Beginners fly this racing quadcopter into gates, and each motor at the end of its arm needs a guard against side knocks; 8,000 are wanted a year. Heights are from the arm's top face, and positions from the motor's axis. The motor stands on a foot 25 mm across and 1 mm high, below a 28 mm flange; four round bays, 10.4 mm across, cut into both at 12 mm radius, on the arm's line and square to it. Above, a 28 mm bell spins from 5.5 mm up, and propeller blades sweep no lower than 19 mm. Three 1.7 mm wires at 2 mm pitch enter from the inboard side, 3.3 mm up. A cover on the arm begins 31 mm inboard. The motor's four screws must clamp metal to the arm and nothing softer, and the guard must not turn.

A tough plastic cup suits the knocks, and 8,000 a year pays for a mould, so this is PA6, injection moulded.

The cup's floor is 0.9 mm thick, give or take 0.05 mm, and lies in the 1 mm gap under the motor's flange. A window in it lets the foot stand directly on the arm, so that the flange traps the guard while the screws clamp only metal. A 1 mm floor would have no play in that gap: moulded only 0.05 mm too thick, it would hold the foot off the arm and put the screws' pull on nylon, which creeps and lets them slacken. The thinner floor has 0.05 to 0.15 mm of play under the flange. Tongues left in the window reach into the motor's bays with 0.15 mm of play and stop it turning.

The outside radius is 16.5 mm. The wall is 1.6 mm at the floor and thins to about 1.1 mm at the rim, because both faces have 1° of draft. That leaves about 1 mm round the bell. The rim is highest outboard, at 14.7 mm, over 4 mm below the blades. It slopes down to two horns about 5 mm high, 21 mm inboard, and the wires pass between them. The floor's inside edge has a 0.6 mm fillet.

The part in build123d (millimetres):

```python
"""Motor guard."""

from math import acos, atan2, cos, hypot, pi, radians, sin, tan
from build123d import *

DRAFT = 1
PAD_R = 16.5
BASE_FOOT_D = 25
BAYS = 4
BAY_D = 10.4
BAY_AT = 12
GUARD_FLOOR, GUARD_WALL, GUARD_R, GUARD_PLAY = 0.9, 1.6, 0.6, 0.15  # the motor stands on the arm through the floor, which lies with 0.1 of play under its flange
GUARD_H, HORN_H, HORN_X, HORN_W, HORN_R = 15, 5, -21, 19, 3


def teardrop(radius, tip_x, tip_w):
    """A circle whose tangents run to a blunt tip on -x."""
    touch = atan2(tip_w / 2, tip_x) - acos(radius / hypot(tip_x, tip_w / 2))
    x, y = radius * cos(touch), radius * sin(touch)
    with BuildSketch() as drop:
        with BuildLine():
            Polyline((x, y), (tip_x, tip_w / 2), (tip_x, -tip_w / 2), (x, -y))
            ThreePointArc((x, -y), (radius, 0), (x, y))
        make_face()
    return drop.sketch


slope = atan2(HORN_W / 2, HORN_X) - acos(PAD_R / hypot(HORN_X, HORN_W / 2)) - pi / 2
past = 2 * GUARD_WALL
outside = teardrop(PAD_R, HORN_X - past, HORN_W - 2 * past * tan(slope))
inside = teardrop(PAD_R - GUARD_WALL, HORN_X - past, HORN_W - 2 * past * tan(slope) - 2 * GUARD_WALL / cos(slope))
with BuildPart() as hollow:
    extrude(inside.moved(Pos(0, 0, GUARD_FLOOR)), amount=GUARD_H, taper=-DRAFT)
    fillet(hollow.edges().group_by(Axis.Z)[0], GUARD_R)
with BuildPart() as guard:
    extrude(outside, amount=GUARD_H, taper=DRAFT)
    add(hollow.part, mode=Mode.SUBTRACT)
    with BuildSketch(Plane.XZ) as flank:
        Polygon((HORN_X, 0), (PAD_R + 1, 0), (PAD_R + 1, GUARD_H), (HORN_X + HORN_H * tan(radians(2 * DRAFT)), HORN_H), align=None)
        fillet(flank.vertices().sort_by(Axis.Y)[2], HORN_R)
    extrude(amount=PAD_R + 1, both=True, mode=Mode.INTERSECT)
    with BuildSketch():
        Circle(BASE_FOOT_D / 2 + GUARD_PLAY)
        with PolarLocations(BAY_AT, BAYS):  # tongues in the motor's bays keep the guard from turning
            Circle(BAY_D / 2 - GUARD_PLAY, mode=Mode.SUBTRACT)
    extrude(amount=GUARD_FLOOR, mode=Mode.SUBTRACT)

result = guard.part
```
